We need a stop that keeps a toy rover's axle from sliding sideways: 200,000 a year, four to each rover.

The axle is plain steel wire, 1.974 to 2 mm across, with no groove or flat. It turns in a 2.2 mm hole in a wooden side piece. Take that piece's outer face as datum. The stop sits 0.4 mm outside it, turns with the axle and touches the wood now and then. A wheel hub of 5.2 mm diameter begins 6.4 mm from the datum; leave at least 2.5 mm between the two for fitting. A deck lies 6 mm above the axle's centre.

A child pushes the stop on from the axle's end by hand, with 70 N at most, and it must then stay put. The rover may lie on a sunny sill at 50 °C.

With no groove in the wire, the stop has to hold by its own squeeze. The wire varies by 0.026 mm and a moulded bore by 0.032 mm either way, so the material must stretch a good deal without cracking. HDPE does, and it rubs quietly on wood.

It is a plain moulded ring, 5 mm across and 3 mm long. This clears the deck, covers the 2.2 mm hole well and leaves 3 mm to the wheel hub.

The bore starts with a 2.05 mm guide, which lines the ring up on the wire. A grip of 1.92 mm follows, 1.5 mm long. It is 0.022 mm tight at the loosest and 0.112 mm at the tightest, a stretch of about 6%. I estimate a push of 25 N, to be tested. A tight bore over the full length would raise that for no need. Chamfers of 0.3 mm at both ends lead the wire in and out.

On the sunny sill the squeeze drops. From 20 to 50 °C the HDPE bore grows about 0.008 mm more than the wire, which leaves 0.014 mm at the loosest, and warm HDPE slackens with time. Whether the ring then stays put is open: test the widest bore on the thinnest wire after some days at 50 °C.

The model, in CadQuery:

```python
"""Collar. The end at z = 0 faces the wood, 0.4 mm outside the datum; +z runs along the axle toward the wheel."""

import cadquery as cq

COLLAR_D, COLLAR_L = 5, 3
GUIDE_BORE, PRESS_BORE, BORE_CHAMFER = 2.05, 1.92, 0.3
COLLAR_GRIP = 1.5  # 25 N


def hub_bore(length, grip):
    """A through bore from z = 0: lead-in, guide, and the grip just short of the chamfer at its far end."""
    guide_r, grip_r, grip_end = GUIDE_BORE / 2, PRESS_BORE / 2, length - BORE_CHAMFER
    return (
        cq.Workplane("XZ")
        .polyline([
            (0, 0),
            (guide_r + BORE_CHAMFER, 0),
            (guide_r, BORE_CHAMFER),
            (guide_r, grip_end - grip - BORE_CHAMFER),
            (grip_r, grip_end - grip),
            (grip_r, grip_end),
            (grip_r + BORE_CHAMFER, length),
            (0, length),
        ])
        .close()
        .revolve(360, (0, 0), (0, 1))
    )


collar = (
    cq.Workplane("XY")
    .circle(COLLAR_D / 2)
    .extrude(COLLAR_L)
    .cut(hub_bore(COLLAR_L, COLLAR_GRIP))
)

result = collar
```
